- Job: closes one side of a small quadcopter frame and holds the battery by a strap.
- Datum: frame centre, on the face against the arms.
- Eight M2 screws pass through at (±15.25, ±15.25), (±18.03, 0) and (0, ±18.03) mm. Their 3.8 mm heads press on the outer face with 500 N each.
- The screws leave at most 1.9 mm for this part.
- The arms behind it leave two crossing bands open, each 12 mm wide and 28.8 mm long, along x and y.
- The strap, 10 or 12 mm wide and 2 mm thick, passes through that opening and round the battery, along x or y.
- Load: 9.3 N on the strap, away from the arms, with a factor of 3. Each arm also brings 139 N mm, shared with another plate.
- Must not conduct. At most 2.8 g. Outdoors, with vibration.
- Cheap; 1,000 a year.

The strap decides this plate. It needs a way through in both directions and a strong bridge to pull on, so I cut four slots round a 17.7 mm wide centre.

Phenolic laminate insulates and weighs about 1,150 mm² × 1.5 mm × 1.4 g/cm³ = 2.4 g. Glass-epoxy of the same thickness would weigh 3.2 g and miss the limit.

Each slot is 13.1 mm long, for the 12 mm strap. Its outer side is roof-shaped and stops 15.5 mm from the centre, so the nearest screw head, which starts at 16.1 mm, sits wholly on the plate. Necks 5.3 mm wide remain between slot ends. Each carries 2.3 N at 8.8 mm from the corner head, about 10 MPa against 100 MPa.

Routing in one set-up includes a 0.3 mm chamfer round the slots on the arm side, where the strap turns under the bridge. Tumbling breaks the other edges. Plain holes give the heads their full seat. The arms' bending is to be tested.

CAD program (build123d, mm):

```python
"""Slotted plate."""

from math import cos, radians, sqrt, tan
from build123d import *

ARMS = 4
ARM_ANGLE = 45
PLATE_T = 1.5
CORNER_SQUARE = 30.5
BOARD_SQUARE = 25.5  # the 25.5 x 25.5 M2 pattern of all-in-one flight controllers, set as a diamond
CORNER_R = CORNER_SQUARE / sqrt(2)
POST_R = BOARD_SQUARE / sqrt(2)
SCREW_HOLE_D = 2.2  # ISO 273 fine for M2
CROWN_REACH = 21.5
CROWN_R = 9
CROWN_ANGLE = 31
SCALLOP_X = 10.8
SCALLOP_R = 2.5
EAR_SHOULDER = (13.6, 18.9)
EAR_CORNER = 18.1
EAR_R = 1.5
ROOF_PEAK = 16
ROOF_ANGLE = 25
ROOF_R = 5
BRIDGE_W = 17.7  # between opposite slots
SLOT_END_R = 2.5  # leaves slots 13 long, for a 10 or 12 mm battery strap
SLOT_CHAMFER = 0.3  # on the arm side, where the strap turns under the bridge
SIDE_ANGLES = [k * 360 / ARMS for k in range(ARMS)]
ARM_ANGLES = [ARM_ANGLE + angle for angle in SIDE_ANGLES]


def turned(point, angle):
    """A point of the XY plane, turned about the frame's centre."""
    spot = Vector(point).rotate(Axis.Z, angle)
    return spot.X, spot.Y


def all_round(corners):
    """The (point, radius) corners of one side, repeated on every side."""
    return [(turned(point, angle), radius) for angle in SIDE_ANGLES for point, radius in corners]


def rounded_polygon(corners):
    """A face through (point, radius) corners, counter-clockwise; a radius of 0 stays sharp."""
    with BuildSketch() as sketch:
        Polygon(*[point for point, _ in corners], align=None)
        for point, radius in corners:
            if radius:
                fillet(sketch.vertices().sort_by_distance(point)[0], radius)
    return sketch.sketch


CORNER_HOLES = [turned((CORNER_R, 0), angle) for angle in ARM_ANGLES]
POST_HOLES = [turned((POST_R, 0), angle) for angle in SIDE_ANGLES]
PLATE_HOLES = CORNER_HOLES + POST_HOLES


def plate_outline():
    """The scalloped outline that both plates share."""
    peak = CROWN_REACH + CROWN_R * (1 / cos(radians(CROWN_ANGLE)) - 1)
    scallop_y = peak - SCALLOP_X * tan(radians(CROWN_ANGLE))
    shoulder_x, shoulder_y = EAR_SHOULDER
    return rounded_polygon(all_round([
        ((EAR_CORNER, EAR_CORNER), EAR_R),
        ((shoulder_x, shoulder_y), EAR_R),
        ((SCALLOP_X, scallop_y), SCALLOP_R),
        ((0, peak), CROWN_R),
        ((-SCALLOP_X, scallop_y), SCALLOP_R),
        ((-shoulder_x, shoulder_y), EAR_R),
    ]))


def strap_slot():
    """The slot on +y: straight along the bridge, roof-shaped under the post."""
    foot = (ROOF_PEAK - BRIDGE_W / 2) / tan(radians(ROOF_ANGLE))
    return rounded_polygon([
        ((foot, BRIDGE_W / 2), SLOT_END_R),
        ((0, ROOF_PEAK), ROOF_R),
        ((-foot, BRIDGE_W / 2), SLOT_END_R),
    ])


outline, slot = plate_outline(), strap_slot()
with BuildPart() as plate:
    with BuildSketch():
        add(outline)
        with PolarLocations(0, ARMS):
            add(slot, mode=Mode.SUBTRACT)
    extrude(amount=PLATE_T)
    chamfer(plate.faces().sort_by(Axis.Z)[0].inner_wires().edges(), SLOT_CHAMFER)
    with Locations(*PLATE_HOLES):
        Hole(SCREW_HOLE_D / 2)

result = plate.part
```
